- Job: the only fixed tie between the two sides of a powered wheelchair's base. It also carries the electronics box.
- Datum: the chair's middle plane. The side brackets' inner faces stand at 235 mm to each side.
- Each bracket is screwed to a solid end block, 20 mm long, which is made to fit inside the beam's end. That joint must not work loose.
- The box sits on top, on three M6 screws at 0 and ±188 mm. Their nuts are fitted from below.
- Load: 200 N m of twist when one front wheel loses the floor.
- Indoors, wiped with disinfectant.
- 300 a year. Low mass matters.

Twist decides the section. A closed box of 40 × 29 mm, with 3 mm in its 40 mm wide walls and 1.5 mm in its narrow ones, sees at most 200,000 / (2 × 38.5 × 26 × 1.5) = 67 MPa away from its holes. An open channel of the same walls would yield.

It is sawn from 6063-T6 box section, extruded to order for its two wall thicknesses, to 470 mm, which just fills the space between the brackets, then drilled in a jig and anodised.

The end blocks are bonded in. Two pins of 5 × 28 mm at each end, 15 mm apart and 10 mm from the end, back up the glue. Their holes are reamed through tube and block together after bonding, so no scatter between separately drilled holes can spoil the fit.

For the box, the upper wall has three 6.6 mm clearance holes. Below each, the lower wall has a 16 mm hole that lets a nut and its socket in. These lie in the 40 mm wide walls, so 12 mm remains on each side of each large hole.

The holes decide the thickness of these walls. Twist raises the stress at a round hole's edge to about four times the wall's shear. In a 40 × 26 mm section with 1.5 mm walls all round, that would be 4 × 200,000 / (2 × 38.5 × 24.5 × 1.5) = 283 MPa, and 6063-T6 may yield from 170 MPa. The edges would yield when a front wheel hangs, and could crack with repeats. So both 40 mm wide walls are 3 mm thick: 4 × 200,000 / (2 × 38.5 × 26 × 3) = 133 MPa. This costs about 0.15 kg. The added metal lies outside, which leaves the end blocks the same space of 37 × 23 mm. The box's designer is asked to set the box 1.5 mm higher than on the thinner section, and to use M6 × 16 screws, which reach through the box's floor, the 3 mm wall and the whole nut.

CAD program (FreeCAD, mm):

```python
"""Cross beam."""

import FreeCAD as App
import Part
from FreeCAD import Vector

CLEAR = {3: 3.4, 4: 4.5, 5: 5.5, 6: 6.6, 8: 9, 12: 12.5}
TIGHT = 0.02
PLATE = 8
BEAM_Y = 243
BLOCK = 20
CROSS_BEAM = (40, 29)
CROSS_WALL, CROSS_WIDE_WALL = 1.5, 3  # the wide walls hold the holes, whose edges see four times the wall's shear
CROSS_PINS = (-7.5, 7.5)
CROSS_PIN = (5, 28)
BRACKET = PLATE
BRACKET_Y = BEAM_Y - BRACKET
BOX_BOLTS = (-188, 0, 188)


def block(width, depth):
    """A box as long as the beam, centred on the origin."""
    return Part.makeBox(width, depth, 2 * BRACKET_Y, Vector(-width / 2, -depth / 2, -BRACKET_Y))


def bore(at, along, d, depth):
    return Part.makeCylinder(d / 2, depth, Vector(*at), Vector(*along))


CROSS_BORE = [size - 2 * wall for size, wall in zip(CROSS_BEAM, (CROSS_WALL, CROSS_WIDE_WALL))]
CROSS_PIN_Y = BRACKET_Y - BLOCK / 2

beam = block(*CROSS_BEAM)
beam = beam.makeFillet(CROSS_WALL, [e for e in beam.Edges if abs(e.Length - 2 * BRACKET_Y) < 1e-6])
beam = beam.cut(block(*CROSS_BORE))

holes = []
for u in CROSS_PINS:
    for y in (-CROSS_PIN_Y, CROSS_PIN_Y):
        holes.append(bore((u, -CROSS_BEAM[1], y), (0, 1, 0), CROSS_PIN[0] - TIGHT, 2 * CROSS_BEAM[1]))  # one reamer goes through tube and plug
for y in BOX_BOLTS:
    holes.append(bore((0, 0, y), (0, 1, 0), CLEAR[6], CROSS_BEAM[1]))
    holes.append(bore((0, 0, y), (0, -1, 0), 16, CROSS_BEAM[1]))  # for the nut's socket

result = beam.cut(holes)
Part.show(result)
```
